- Nut for a levelling foot under a 242 kg battery cabinet. 1,200 are needed a year.
- Datum: z from the ground, on the foot's axis.
- It sits in a 6 mm steel plate, z 87 to 93, with a 17.3 mm hole.
- The foot has an M12 x 1.75 stem. Its hexagon ends 19 mm above the sole and the stem's tip is at 89 mm. For rolling, the sole is raised to z 48.
- A lock nut, 6 mm high and 18 mm across flats, sits between hexagon and boss and tightens upward. A spanner must reach it below the cabinet's skirt, which ends at z 73.5.
- A steel bar passes 11.8 mm from the axis.
- Load: 2.1 kN upward and about 360 N sideways at the sole, with the cabinet tilted by 10 degrees.
- Indoors, 0 to 40 °C.

The plate alone would give the stem 6 / 1.75 = 3.4 turns of thread, and leave the lock nut hidden behind the skirt. A turned boss solves both.

With the sole raised to 48, hexagon and nut take up 19 + 6 mm, so the 20 mm boss ends at z 73, just below the skirt. With the foot on the ground the stem's tip is at z 89, so eight full turns still hold.

A 17 mm spigot, 6 mm long, locates the boss in the plate and ends flush. The upward load goes through the shoulder: 2,100 N / 145 mm² = 14 MPa; the side force bends the weld.

The 22 mm diameter leaves 0.8 mm to the bar. Its chamfered end is 21 mm across, enough for the nut's 20.8 mm corners.

It is S235, because it is welded in. The thread is tapped after welding, so heat can't distort it.

CAD program (OpenSCAD, mm):

```openscad
// Foot boss. M12 boss, located in its plate by the spigot.
// z = 0 is the shoulder, against the plate's underside, 87 mm above the ground.

$fn = 96;

BODY_BOTTOM = 93;
CASTOR_H = 87;
FOOT_HEX = 19;
FOOT_LIFT = 48;
FOOT_THREAD = 12;
FOOT_NUT_H = 6;
BOSS_D = 22;
BOSS_SPIGOT = 17;
BOSS_CHAMFER = 0.5;
BOSS_Z = FOOT_LIFT + FOOT_HEX + FOOT_NUT_H;  // the lock nut's seat, just below the skirt's edge
BOSS_L = CASTOR_H - BOSS_Z;
DOUBLER_T = BODY_BOTTOM - CASTOR_H;

module boss() {
    rotate_extrude()
        polygon([
            [FOOT_THREAD / 2, -BOSS_L],
            [BOSS_D / 2 - BOSS_CHAMFER, -BOSS_L],
            [BOSS_D / 2, -BOSS_L + BOSS_CHAMFER],
            [BOSS_D / 2, 0],
            [BOSS_SPIGOT / 2, 0],
            [BOSS_SPIGOT / 2, DOUBLER_T - BOSS_CHAMFER],
            [BOSS_SPIGOT / 2 - BOSS_CHAMFER, DOUBLER_T],
            [FOOT_THREAD / 2, DOUBLER_T]
        ]);
}

boss();
```
